The body of a drone's gas sampler houses a circuit board of 79 × 183 × 1.6 mm that must slide in from one end. On the board stands a gas hood 42 mm wide that rises 39.4 mm above it; under it lies a battery of 38 × 70 × 19 mm. Flat plates close both ends with 2.9 mm tapping screws. From the centre of the top, a hanger plate is fixed by M3 screws at 26 mm to either side and 25 mm fore and aft, and they carry up to 45 N between them. The sampler hangs in ship's exhaust and salt air, and 200 are built a year.

Everything along the body repeats in one section, so I extrude it: 84 × 80 mm outside with 2 mm walls, sawn to 184 mm for the 183 mm board. A folded sheet box would need separate board rails and screw blocks. The year's need is only 37 m of profile, but the die saves those pieces on every box.

Two ribs on each side wall form a 1.9 mm slot for the board. It lies 24 mm above the floor, clear of the battery, with at least 9 mm between the hood and the roof above it.

Each corner has a 2.4 mm screw port, open along one side, so the end screws need no drilling. Under the top, two lands double the wall to 4 mm for the M3 threads. Those four holes are the only machining after the saw. 6063-T6 extrudes thin walls well and takes anodising, which guards it against salt and acid gas.

The part in FreeCAD (millimetres):

```python
"""Sampler body. The origin is the body's centre, with y along it; the top face is z = 40."""

import math
import FreeCAD as App
import Part
from FreeCAD import Vector

PILOT = 2.4
BOARD_T = 1.6
BOX = (84, 190, 80)
BOX_WALL = 2
PORT_AT = (36.5, 34.5)
BODY_L = 184
BOX_SCREW_AT = (26, 25)
SAMPLER_BOARD_Z = -14


def corners(x, y):
    return [(x, y), (-x, y), (-x, -y), (x, -y)]


def bore(d, depth, at):
    """A hole downward from a point."""
    return Part.makeCylinder(d / 2, depth, at - Vector(0, 0, depth))


def rounded_bar(width, height, radius, x=0, z=0):
    """A bar as long as the body, centred on x and z, with its long edges rounded."""
    bar = Part.makeBox(width, BODY_L, height, Vector(x - width / 2, -BODY_L / 2, z - height / 2))
    return bar.makeFillet(radius, [e for e in bar.Edges if e.BoundBox.YLength > BODY_L / 2])


def screw_port(px, pz):
    """A pilot hole along the body, with a slot that opens it towards the inside."""
    pilot = Part.makeCylinder(PILOT / 2, BODY_L, Vector(0, -BODY_L / 2, 0), Vector(0, 1, 0))
    slot = Part.makeBox(5, BODY_L, 1.4, Vector(0, -BODY_L / 2, -0.7))
    port = pilot.fuse(slot)
    angle = math.degrees(math.atan2(-math.copysign(1, pz), -math.copysign(1, px)))
    port.rotate(Vector(0, 0, 0), Vector(0, -1, 0), angle)
    port.translate(Vector(px, 0, pz))
    return port


def box_body():
    """Extruded, with open screw ports, board slots and two lands for the hanger."""
    x, z = BOX[0] / 2 - BOX_WALL, BOX[2] / 2 - BOX_WALL
    inside = Part.makeBox(2 * x, BODY_L, 2 * z, Vector(-x, -BODY_L / 2, -z))
    ribs = [rounded_bar(9.4, 9.4, 3, px, pz) for px, pz in corners(PORT_AT[0] + 1.5, PORT_AT[1] + 1.5)]
    ribs += [rounded_bar(8, 4, 1, side * BOX_SCREW_AT[0], z) for side in (1, -1)]
    ribs += [
        rounded_bar(5.6, 1.6, 0.5, side * x, SAMPLER_BOARD_Z + level)
        for side in (1, -1)
        for level in (-0.8, BOARD_T + 1.1)
    ]
    inside = inside.cut(ribs)
    ports = [screw_port(px, pz) for px, pz in corners(*PORT_AT)]
    return rounded_bar(BOX[0], BOX[2], 3).cut([inside] + ports)


body = box_body()
body = body.cut([bore(3, 5, Vector(*at, BOX[2] / 2)) for at in corners(*BOX_SCREW_AT)])

result = body.removeSplitter()
Part.show(result)
```
